This shaft is the spinning core of a robot joint's motor, at up to 3,200 rpm. Measured back from its front end, it carries a 25 × 37 × 7 ball bearing at 3 to 10 mm, a magnet ring of 51 mm bore at 14.5 to 31.5, a 20 × 32 × 7 bearing at 33 to 40, a steel brake hub at 43.4 to 53.4, and an encoder hub from there to the end at 58.9. The gear's wave generator is screwed to the front end and centres on the 25 mm diameter. A 15 mm tube that turns separately passes right through. The motor gives 2.1 N m at peak, the brake holds 2 N m, and the gear pushes along the axis both ways. We need 2,000 a year.

Everything sits on one axis and must run true, so the shaft is turned. I choose 7075-T6, hard anodised: light to accelerate, and strong enough for thin walls. The 16 mm bore leaves 0.5 mm round the tube.

Diameters step down from the collar to the rear, so the magnet ring and the rear bearing go on from that end. Shoulders stop both bearings and take the thrust. A 54 mm collar stops the magnet ring, which is bonded on.

Four M2.5 threads on a 20.5 mm circle hold the wave generator, with 1 mm of metal to the bore and to the journal.

The rear end is 19.8 mm across with two flats 18.6 apart. They drive the brake hub and give the encoder hub's set screws a seat. A keyway would cut into a wall of only 1.9 mm; the flats leave 1.3. At 2 N m the pressure at their edges is 2,000 / (3.39 × 10 × 2.26) = 26 MPa.

The model, in FreeCAD:

```python
"""Large rotor shaft. The front end is up, at z = 8, and the rear end at z = -50.9; the brief measures down from the front end."""

import math
import FreeCAD as App
import Part
from FreeCAD import Vector

PITCH = {2: 0.4, 2.5: 0.45, 3: 0.5, 4: 0.7, 5: 0.8, 6: 1, 8: 1.25, 16: 1.5, 20: 1.5}
FIT = 0.02
LEAD = 0.4
SHAFT_BORE_R, FRONT_JOURNAL_R, REAR_JOURNAL_R, BRAKE_SEAT_R, BRAKE_FLATS = 8, 12.5, 10, 9.9, 18.6
CAM_SCREW_R = 10.25
CAM_THREAD = 6.5
TUBE_BEARING = 4
BRAKE_HUB = 10
REAR_FLANGE = 4.5
REAR_SPIGOT = 1.5
REAR_LIP = 1.5
SHIM = 0.5
ENCODER_RING = 1.2
READER_ROOM = 1.4
FAST_SEAT = 6
HUB_LIP = 0.7
BEARING_SINK = 0.3
FAST_STOP = BEARING_SINK + TUBE_BEARING + HUB_LIP
FAST_SHIM = (16.2, 19.6, 0.5)
STANDOFF = 25
CAM_SCREWS = (0, 90, 180, 270)

# the large drive's sizes, with the levels of its stack worked out from the gear backward
flange = 6
rotor_r, stack, winding = 25.5, 13, 5.5
bearing_width = 7
z_wall = flange - 1 - bearing_width
z_stack = z_wall - 1 - winding
z_spigot = z_stack - stack - winding - 1
z_end = z_spigot - REAR_SPIGOT
z_back = z_end - REAR_FLANGE
z_rear_bearing = z_back + REAR_LIP + SHIM
z_board = z_back - STANDOFF
z_fast = z_board + READER_ROOM + ENCODER_RING
z_shaft_end = z_fast + FAST_STOP + FAST_SHIM[2]


def polar(r, angle, z=0):
    return Vector(r * math.cos(math.radians(angle)), r * math.sin(math.radians(angle)), z)


def circle_of(r, angles, z=0):
    return [polar(r, a, z) for a in angles]


def profile(*corners):
    """A closed outline in XZ; a third number at a corner chamfers it."""
    points = []
    for k, corner in enumerate(corners):
        here = Vector(corner[0], 0, corner[1])
        if len(corner) > 2:
            for c in (corners[k - 1], corners[(k + 1) % len(corners)]):
                toward = Vector(c[0], 0, c[1]) - here
                toward.normalize()
                points.append(here + toward * corner[2])
        else:
            points.append(here)
    return Part.Face(Part.makePolygon(points + [points[0]]))


def drill(shape, places, d, depth):
    for place in places:
        shape = shape.cut(Part.makeCylinder(d / 2, depth, place - Vector(0, 0, depth)))
    return shape


def tap(shape, places, d, depth):
    """Blind threads, drilled two pitches deeper."""
    shape = drill(shape, places, d, depth)
    return drill(shape, places, d - PITCH[d], depth + 2 * PITCH[d])


def shaft_profile():
    front, magnets, rear = flange + 2, z_stack + 2, z_rear_bearing + bearing_width
    return profile((SHAFT_BORE_R, front, 0.2), (FRONT_JOURNAL_R, front, LEAD), (FRONT_JOURNAL_R, z_wall), (FRONT_JOURNAL_R + 1.2, z_wall),
                   (FRONT_JOURNAL_R + 1.2, z_wall - 1), (rotor_r + 1.5, z_wall - 1), (rotor_r + 1.5, magnets), (rotor_r - FIT, magnets),
                   (rotor_r - FIT, magnets - stack - 4, LEAD), (REAR_JOURNAL_R + 1.2, magnets - stack - 4), (REAR_JOURNAL_R + 1.2, rear),
                   (REAR_JOURNAL_R, rear), (REAR_JOURNAL_R, z_back + 1), (BRAKE_SEAT_R, z_back), (BRAKE_SEAT_R, z_shaft_end, 0.3), (SHAFT_BORE_R, z_shaft_end, 0.2))


shaft = shaft_profile().revolve(Vector(0, 0, 0), Vector(0, 0, 1), 360)
shaft = tap(shaft, circle_of(CAM_SCREW_R, CAM_SCREWS, flange + 2), 2.5, CAM_THREAD)
for place in circle_of(BRAKE_FLATS / 2 + 1, (90, 270), z_shaft_end):
    shaft = shaft.cut(Part.makeBox(20, 2, FAST_SEAT + BRAKE_HUB, place - Vector(10, 1, 0)))  # two flats drive the brake's hub, and take the encoder hub's set screws

result = shaft.removeSplitter()
Part.show(result)
```
